A small 230 V switch in a hoist control is filled from one side. This part closes it for good.

Datum: the case's open face is x 0, with x outward; y from the switch's middle, z up from its top.
- Case: 39 mm in y, 24.4 mm in z, 8.6 mm deep. Two 3.2 mm round holes run through it at y ±6.7, z -20.7, and two slots of 1.3 × 6.2 mm at y ±18.95, z -11.2, open at the case's ends. For the last 1 mm their far ends are widened, the holes to 4.8 mm and the slots to 2.9 × 6.4 mm.
- The next switch begins at x 1.4.
- A terminal being tightened pushes outward with 55 N, near y ±4 or ±18.5, z -16.
- A 4 mm coil spring stands on end at x -3.7, y 0, z -12 to -23. The case's pocket for it is 6 mm deep, and the spring must stay upright.
- Near arcs, up to +40 °C outside.
- 390,000 a year.

There is 1.4 mm to the next switch, so no screw head fits on this side. I make a plate 1.2 mm thick with studs that pass right through the case and are heat-staked at its back. The pegs' heads stand out 0.8 mm all round, and all four heads lie in the 1 mm recesses, flush with the back. The tabs' heads also stand 0.8 mm out past the case's ends.

The material is flame-retardant glass-filled nylon, which can be staked with heat. The studs are straight and pull with the mould.

Two round pegs and two flat tabs hold the plate close to where the terminals push. If one 3 mm peg took all 55 N, its 1 mm head would see 55 / (π × 3 × 1) = 6 MPa in shear.

Inside, a small rib 1.4 mm high reaches towards the spring. It reduces the 6 mm pocket to 4.6 mm, so the 4 mm spring has 0.3 mm on each side and stays upright.

The model, in CadQuery:

```python
"""Block lid, as staked. Here x 0 lies 3.7 mm inside the case's open face, which is at x 3.7."""

import cadquery as cq

DRAFT = 0.6
FREE_PLAY = 0.2
BLOCK_T = 9.8
BLOCK_L = 39
BLOCK_H = 24.4
ROOM = 7.4
PEG_R = 1.5
PEGS = [(-6.7, -20.7), (6.7, -20.7)]
TAB_T = 1.1
TAB_W = 6
TAB_Z = -11.2
STAKE_H = 1
STAKE_LAP = 0.8
GUIDE_RIB = 1.4


def lid_studs(plane, grow):  # two pegs and two tabs, beside the ends of the terminals, where the screws' torque bears on the lid
    tab_x = (BLOCK_L - TAB_T) / 2
    return (
        cq.Workplane(plane)
        .pushPoints(PEGS)
        .circle(PEG_R + grow)
        .pushPoints([(-tab_x, TAB_Z), (tab_x, TAB_Z)])
        .rect(TAB_T + 2 * grow, TAB_W + 2 * min(grow, FREE_PLAY))
    )


def stake_heads(play=0):
    outer = cq.Plane((-BLOCK_T / 2, 0, 0), (0, 1, 0), (1, 0, 0))
    return lid_studs(outer, STAKE_LAP + play).extrude(STAKE_H)


def moulded_lid(proud):
    """The lid before it is staked, its studs standing so far out of their holes."""
    inner = cq.Plane((ROOM / 2, 0, 0), (0, -1, 0), (-1, 0, 0))
    plate = (
        cq.Workplane(inner)
        .moveTo(0, -BLOCK_H / 2)
        .rect(BLOCK_L, BLOCK_H)
        .extrude((ROOM - BLOCK_T) / 2)
    )
    studs = lid_studs(inner, 0).extrude((BLOCK_T + ROOM) / 2 - STAKE_H + proud, taper=DRAFT)
    # keeps the return spring central
    rib = cq.Workplane(inner).moveTo(0, PEGS[0][1]).rect(1.2, 4).extrude(GUIDE_RIB)
    return plate.union(studs).union(rib)


result = moulded_lid(0).union(stake_heads())
```
